A butterfly valve's plastic liner needs a spring behind it, all round, to press it against the disc's rim. Each half of the split body takes one such part, so we need 4,000 a year.

From the valve's centre, pipe along y: the liner's back is a cylinder of radius 54. The body's recess has radius 55.8 out to y ±19.5 and is deeper, radius 60, out to y ±12.5. The body splits at z = 0, and the part is laid into its half before closing. On the z axis a 32 mm pocket for the stem's seal passes through.

When the disc shuts, its rim pushes the liner out by another 0.3 mm near y = 0. That should change the force little. The line's 10 bar also pushes the liner outward beside the rim. No medium reaches the recess, which sees -20 to 150 °C.

Silicone of 60 Shore A stays elastic over the whole temperature range, and the medium does not reach it here. Compression moulding over an arched core gives the half band in one shot, with no undercut.

The section has two jobs. Thin sides, 2 mm thick and out to y ±19, fill the shallow recess and back the liner against the line's pressure. With 1.8 mm of room they are squeezed by 10%. A crown 7.5 mm thick and 12 wide, 14 at its foot, lies behind the rim. In its 6 mm of room it is squeezed by 20%. The disc's 0.3 mm then adds only 4%; on a 2 mm band it would add 15%.

Rubber does not shrink in volume, so it needs somewhere to go. Half the section measures 74 mm² in a recess of 88, about 84% full when cold. From 20 to 150 °C silicone grows by about 10% in volume, so the 74 mm² become 81, about 93% full. That leaves over 6 mm² for the disc's push, which takes about 2. With a crown 2 mm wider, 79 mm² would become 87 and fill the recess, with no room left for that push. The ends stop 0.5 mm short of the split, so that they are not pinched as the body closes. A 32 mm hole clears the pocket.

CAD program (build123d, mm):

```python
"""Energizer."""

from build123d import *

LINING = 3
SEAT_R = 51  # the spherical seat
BARREL_R = SEAT_R + LINING
LEDGE_Y = 19.5
POCKET_D = 32
BAND_Y, BAND_T = LEDGE_Y - 0.5, 2
CROWN_Y, CROWN_FOOT_Y, CROWN_T = 6, 7, 7.5  # narrow enough to leave room in the recess when hot
BAND_SHORT = 0.5  # its ends stop short of the split, and meet as it is squeezed

with BuildPart() as band:
    with BuildSketch():  # the crown lies behind the disc's rim; the sides back the liner against the line's pressure
        Polygon((BARREL_R, 0), (BARREL_R + CROWN_T, 0), (BARREL_R + CROWN_T, CROWN_Y), (BARREL_R + BAND_T, CROWN_FOOT_Y),
                (BARREL_R + BAND_T, BAND_Y), (BARREL_R, BAND_Y), align=None)
        mirror(about=Plane.XZ)
    revolve(axis=-Axis.Y, revolution_arc=180)
    split(bisect_by=Plane.XY.offset(BAND_SHORT))
    Hole(POCKET_D / 2)

result = band.part
```
